A robot leg hangs from a pelvis tube, and this part joins the two. From the hip axis, with x outward and y backward: the leg ends in a lug that fills x = −18 to 6, is 44 mm wide in y and 40 mm high, and has an 8.4 mm hole along y at x = −6. At x = 6 it widens to a disc 78 mm across, whose face lies against this part. The tube, 50 mm across with a 3 mm wall, starts at y = 42 and runs backward along x = −18; a 10 mm pin crosses it 16 mm from its end. The joint passes 100 Nm about the hip axis and 260 N of weight. The thigh's cover swings round the axis, from 30° behind hanging straight to 120° in front, with an edge 65 mm away, and a finger between them needs 25 mm. Four a year, for left and right alike.

The lug wants a fork and the tube wants a spigot, at right angles, and one milled block of 7075 gives both without a joint between them.

The slot is 44.1 mm wide, so an M8 bolt closes it on the lug. The bolt's head is sunk 8 mm into the front ear, which is 16 mm thick; the rear ear is 20 mm thick and tapped 20 mm deep, so no nut is needed. Over the lug's 40 mm height, 100 Nm makes a couple of at least 2.5 kN, which the ears take.

The spigot is 43.8 mm across and 31 mm long. It leaves 0.2 mm in the tube's bore for adhesive, and the 10 mm pin crosses both.

The nose is rounded to 40 mm about the hip axis, 25 mm from the passing cover. The rear corners, 51 mm out, miss that: with the thigh 30° back, the lower one reaches 42 sin 30° + 29 cos 30° = 46 mm toward the cover's edge, and leaves a finger only 19 mm. So the clevis relies on a rear stop at 15°, which leaves 26 mm there. It is asked of the thigh's designer, whose plate holds the stop pin: the pin moves 15° round the hip axis. Until it has moved, the gap stays at 19 mm, and the leg mustn't be used. That gives up the last 15° of the swing back, of which the robot's walk uses only 4°. Cutting the corners alone won't do, as the tube behind them comes nearer still: the cover's edge ends 32 mm behind the axis, and with the thigh 30° back that end is 16 mm from the tube, against 30 mm at 15°. The body is 58 mm high and symmetrical about its middle, so one part serves both hips.

The model, in CadQuery:

```python
"""Hip clevis. Its nose is round about the hip axis, a finger's gap from the edge of the thigh's cover; its rear corners stand further out, and keep that gap only once the hip's rear stop has moved from 30 to 15 degrees."""

import cadquery as cq

PITCH = {2.5: 0.45, 3: 0.5, 4: 0.7, 5: 0.8, 6: 1, 8: 1.25, 10: 1.5}
CAP_HEAD = {2.5: 4.5, 3: 5.5, 4: 7, 5: 8.5, 6: 10, 8: 13, 10: 16}
SLIDE = 0.1

KNUCKLE_FACE = 6
KNUCKLE_LUG = (40, 44, 24)
KNUCKLE_BOLT_X = -6
KNUCKLE_BOLT = 8

CLEVIS_FRONT = -38
CLEVIS_NOSE = 40
CLEVIS_REAR = 42
CLEVIS_HIGH = 58
CLEVIS_WEB = -24.5
CLEVIS_INNER = (-34, -44)
CLEVIS_SPIGOT = 31
CLEVIS_COUNTERBORE = 8
CLEVIS_CROSS_AT = 16
CLEVIS_PIN = 10

PELVIS_D = 50
PELVIS_WALL = 3
PELVIS_X = -18


def tap(body, place, d, depth):
    """Blind threads, with the tap drill's hole beyond them."""
    body = body.copyWorkplane(place).hole(d, depth)
    return body.copyWorkplane(place).hole(d - PITCH[d], depth + 2 * PITCH[d])


ear, face, half = KNUCKLE_LUG[1] / 2 + SLIDE / 2, KNUCKLE_FACE, CLEVIS_HIGH / 2

# A point's third number is the radius of its corner.
corners = [
    (face, CLEVIS_FRONT, 3),
    (face, -ear, 0),
    (CLEVIS_WEB, -ear, 6.5),
    (CLEVIS_WEB, ear, 6.5),
    (face, ear, 0),
    (face, CLEVIS_REAR, 0),
    (CLEVIS_INNER[1], CLEVIS_REAR, 0),
    (CLEVIS_INNER[1], 10, 20),
    (CLEVIS_INNER[0], CLEVIS_FRONT, 8),
]
body = cq.Workplane("XY").polyline([(x, y) for x, y, r in corners]).close().extrude(half, both=True)
for x, y, r in corners:
    if r:
        body = body.edges("|Z").edges(cq.selectors.NearestToPointSelector((x, y, 0))).fillet(r)

rounded_block = (
    cq.Workplane("XY", origin=(face - 40, (CLEVIS_FRONT + CLEVIS_REAR) / 2, 0))
    .box(80, CLEVIS_REAR - CLEVIS_FRONT, CLEVIS_HIGH)
    .edges("|Y")
    .fillet(12)
)
nose = (
    cq.Workplane("YZ", origin=(CLEVIS_INNER[1], CLEVIS_REAR / 2, 0))
    .slot2D(CLEVIS_REAR + 2 * CLEVIS_NOSE, 2 * CLEVIS_NOSE)
    .extrude(face - CLEVIS_INNER[1])
)
spigot = (
    cq.Workplane("XZ", origin=(PELVIS_X, CLEVIS_REAR, 0))
    .circle((PELVIS_D - 2 * PELVIS_WALL - 0.2) / 2)
    .extrude(-CLEVIS_SPIGOT)
)
body = body.intersect(rounded_block).intersect(nose).union(spigot)

# clevis bolt hole
body = body.copyWorkplane(cq.Workplane("XZ", origin=(KNUCKLE_BOLT_X, CLEVIS_FRONT, 0))).cboreHole(
    KNUCKLE_BOLT + 0.4, CAP_HEAD[KNUCKLE_BOLT] + 1, CLEVIS_COUNTERBORE, depth=-CLEVIS_FRONT
)
body = tap(body, cq.Workplane("XZ", origin=(KNUCKLE_BOLT_X, ear, 0)), KNUCKLE_BOLT, 20)

# cross pin through the spigot
result = body.copyWorkplane(
    cq.Workplane("XY", origin=(PELVIS_X, CLEVIS_REAR + CLEVIS_CROSS_AT, half))
).hole(CLEVIS_PIN, CLEVIS_HIGH)
```
